A screw locks a rotary table by pushing this loose pad against the spindle. Radii count from the spindle's axis.

- Spindle journal: steel, ground, 39.98 mm across. It must not be scored. Its lower edge lies 0.7 mm below the pad's centre line.
- Hole in the iron base: 4.2 mm, plain from 20 to 34 mm radius, then threaded M5 to the outside. The pad goes in through the thread.
- The M5 screw must not reach the end of its thread, even after 2 mm of wear.
- Push: up to 1,250 N. The journal drags the pad sideways when it is locked.
- Oil is present.
- 1,500 a year.

Bronze is softer than the steel journal, so the pad wears and the spindle stays smooth. Phosphor bronze is also strong enough. The pad overhangs the journal's lower edge, which leaves about 8 mm² in contact once it has bedded in, and 1,250 N on that is about 155 MPa.

A diameter of 4.16 mm slides through the thread's core and fits the plain hole closely. That hole guides it over 14 mm, so the sideways drag goes into the base and not into the screw.

The length follows from the thread. From the journal to the thread's end is 14 mm; a pad of 16.5 mm keeps the screw 2.5 mm short of it when new.

It is a plain turned pin with flat ends. One end has a 0.2 mm chamfer.

The model, in OpenSCAD:

```openscad
// Lock pad.

$fn = 96;

PLAY = 0.04;
PAD_D = 4.2 - PLAY;
PAD_L = 16.5;
PAD_EDGE = 0.2;

// The pad, turned about z. Its chamfered end, at z = 0, bears on the journal; z runs outwards to the screw.
rotate_extrude()
    polygon([
        [0, 0],
        [PAD_D / 2 - PAD_EDGE, 0],
        [PAD_D / 2, PAD_EDGE],
        [PAD_D / 2, PAD_L],
        [0, PAD_L]
    ]);
```
